- Links a toggle latch's lever to its keeper, and so pulls a vacuum chamber's door onto its seal. It is hooked on and off by hand at every cycle.
- Datum: the axis of the lever's cross pin. The pin has two 4.3 mm cross holes, 26 mm apart, through flats 7 mm across.
- The keeper's two hooks lie 77.1 mm from the datum with the latch shut. Their slots are 4.5 mm wide, in cheeks 1.9 mm thick; the keeper is 16 mm wide outside.
- Between pin and keeper the link straddles the lever's pivot, which reaches up to 7.3 mm from the middle.
- The reach must adjust at least 4 mm shorter and 1 mm longer, then lock.
- Normal pull: about 400 N, estimated. Design pull: 1,500 N, from 100 N on the grip 20 degrees before centre (100 x 85 / 5.6). Adjustment must prevent more.
- Workshop air and resin vapour, 10 to 40 °C.
- 200 a year.

Two legs and a crossbar make the whole link, so I bend it from one 4 mm rod. That passes the 4.3 mm holes and drops into the 4.5 mm slots.

The crossbar decides the steel. At 1,500 N each leg pulls 750 N, about 6 mm outside a keeper cheek: 750 x 6 / 6.3 mm³ = 710 MPa. Mild steel would bend, so I take 23MnB4, quenched and tempered to class 10.9, which yields at about 900 MPa. The threads see only 750 / 8.8 = 85 MPa.

The legs stand 26 mm apart, leaving 3 mm beside the keeper. Bends of 3 mm inside radius keep the bar straight over the keeper's full 16 mm. They are tight for this rod, so it is bent soft and hardened afterwards.

Each leg has 22 mm of M4 thread and runs 10 mm past the pin's axis. Nuts on both sides of the pin set the reach and lock it, with about 5 mm to shorten and 1.5 mm to lengthen. A zinc finish resists rust.

CAD program (build123d, mm):

```python
"""U-bolt."""

from math import hypot
from build123d import *

LATCH_OUT = 14
CRANK = 23
LOOP_ROD = 4
LOOP_SPAN = 26
LOOP_BEND = 5
LOOP_TAIL = 10
HOOK_OUT = 10
HOOK_Y = 54
LOOP_REACH = hypot(LATCH_OUT - HOOK_OUT, HOOK_Y + CRANK)

side = LOOP_SPAN / 2
with BuildPart() as bolt:
    with BuildLine(Plane.YZ):
        FilletPolyline((-LOOP_TAIL, side), (LOOP_REACH, side), (LOOP_REACH, -side), (-LOOP_TAIL, -side), radius=LOOP_BEND)
    with BuildSketch(Plane.XZ.offset(LOOP_TAIL)), Locations((0, side)):
        Circle(LOOP_ROD / 2)
    sweep()

result = bolt.part
```
